Each of a kiosk's three dry toppings needs a container of at least 1 litre, 600 a year in all. It stands in a seat 54.3 × 110.3 mm with corners of about 6 mm radius, 16 mm deep, and empties through the seat's floor. A 5 mm keeper screw comes through the rear of the seat, centred, 8 mm above that floor. The next container stands 65 mm to the side. A loose lid closes the top. Attendants should see at a glance how much is left, and they wash the container by hand.

Seeing the level calls for a clear wall, and the shape is the same from top to bottom, so I saw it from clear acrylic box tube. The only other work is one hole.

The section is at most 54 × 110 mm, with 2 mm walls and corners of 6 mm, which leaves at least 0.15 mm a side in the seat. Extruded acrylic can be out by 0.5 mm or more over 110 mm, and anything over 0.3 mm too large won't go in. The tube is no stock size and is made to order anyway, so I put its whole tolerance on the minus side: 54 × 110 mm, +0/−1.4 mm. The extruder can aim at 53.3 × 109.3 mm and be out by 0.7 mm either way. The model shows the largest tube. The smallest, 52.6 × 108.6 mm, has 1.7 mm of play in the seat; the far side of its rear wall is then at most 3.7 mm from the seat's rear, and the keeper screw, which reaches 5 mm in, still goes through. Its bore is 48.6 × 104.6 mm, so I have asked the lid's designer for a plug of 48 × 104 mm with corners of 5 mm. A length of 220 mm gives at least 48.6 × 104.6 × 220 mm, a little over 1.1 litres. Both ends are open, so the hopper itself has no ledge for toppings to bridge on, and a brush passes right through. A hole of 5.5 mm in the rear wall, 8 mm above the lower end, takes the keeper screw's tip, so the hopper can't be lifted off by accident while it is full.

The model, in build123d:

```python
"""Hopper. The origin lies 50 mm below the seat's floor and 110 mm ahead of the hopper's middle; y runs to the rear and z up."""

import math
from functools import cache
from build123d import *

UP = (0, 0, 1)
BACK = (0, 1, 0)
RIGHT = (1, 0, 0)
CLEAR = {3: 3.4, 4: 4.5, 5: 5.5, 6: 6.6, 8: 9}  # clearance holes by thread


def spaced(middle, pitch, count):
    return [middle + (k - (count - 1) / 2) * pitch for k in range(count)]


SHELF_Z = 990
SHELF_T = 2
SHELF_TOP = SHELF_Z + SHELF_T
CUP_Y = 110
TOPPING_X = spaced(-150, 65, 3)
TROUGH_Y = (-22, 185)
TROUGH_HIGH = 66
HOPPER = (54, 110, 2, 220)  # the tube's width and depth at their largest (+0/-1.4), its wall and length
HOPPER_Y = 110
HOPPER_SEAT = 16
CUT = Mode.SUBTRACT
HANGING = (Align.CENTER, Align.CENTER, Align.MAX)


def at(x, y, z, axis=UP, across=None):
    """A place whose z points along axis, and whose x along across."""
    return Location(Plane((x, y, z), x_dir=across or (BACK if axis[0] else RIGHT), z_dir=axis))


def seen_from(datum, places):
    return [datum.inverse() * p for p in places]


def outline(corners):
    """A face through corners (u, v), or (u, v, radius) where they are rounded."""
    edges, ends = [], []
    for a, b, c in zip([corners[-1], *corners], corners, [*corners[1:], corners[0]]):
        p = Vector(*b[:2])
        if len(b) < 3 or not b[2]:
            ends.append((p, p))
            continue
        u, v = (Vector(*a[:2]) - p).normalized(), (Vector(*c[:2]) - p).normalized()
        half = math.acos(u.dot(v)) / 2
        ends.append((p + u * (b[2] / math.tan(half)), p + v * (b[2] / math.tan(half))))
        edges.append(Edge.make_three_point_arc(ends[-1][0], p + (u + v).normalized() * (b[2] / math.sin(half) - b[2]), ends[-1][1]))
    edges += [Edge.make_line(a[1], b[0]) for a, b in zip(ends, [*ends[1:], ends[0]]) if (a[1] - b[0]).length > 1e-6]
    return Face(Wire(edges))


def rounded(u0, u1, v0, v1, r=0, inset=0):
    r = max(r - inset, 0)
    return outline([(u0 + inset, v0 + inset, r), (u1 - inset, v0 + inset, r), (u1 - inset, v1 - inset, r), (u0 + inset, v1 - inset, r)])


def prism(faces, axis, start, end, mode=Mode.ADD):
    """Extrudes a section from start to end along "x" (drawn in y, z), "y" (drawn in x, z) or "z" (drawn in x, y)."""
    plane, way = {"x": (Plane.YZ.offset(start), RIGHT), "y": (Plane.XZ.offset(-start), BACK), "z": (Plane.XY.offset(start), UP)}[axis]
    extrude([plane * f for f in (faces if isinstance(faces, list) else [faces])], amount=end - start, dir=way, mode=mode)


def bores(places, d, depth):
    """Holes that go into the work from each place, as a screw's shank does."""
    with Locations(*places):
        Cylinder(d / 2, depth, align=HANGING, mode=CUT)


TOPPINGS = [Pos(x, CUP_Y, SHELF_TOP) for x in TOPPING_X]
HOPPER_SCREWS = [p * at(0, TROUGH_Y[1], TROUGH_HIGH - HOPPER_SEAT / 2, BACK) for p in TOPPINGS]  # the tip stands in a hole of the hopper


def hopper_section(inset):
    return rounded(-HOPPER[0] / 2, HOPPER[0] / 2, *spaced(HOPPER_Y, HOPPER[1], 2), 6, inset)


@cache
def make_hopper():
    z = TROUGH_HIGH - HOPPER_SEAT
    with BuildPart() as hopper:
        prism(hopper_section(0), "z", z, z + HOPPER[3])
        prism(hopper_section(HOPPER[2]), "z", z, z + HOPPER[3], CUT)
        bores(seen_from(TOPPINGS[0], HOPPER_SCREWS[:1]), CLEAR[5], 25)
    return hopper.part


result = make_hopper()
```
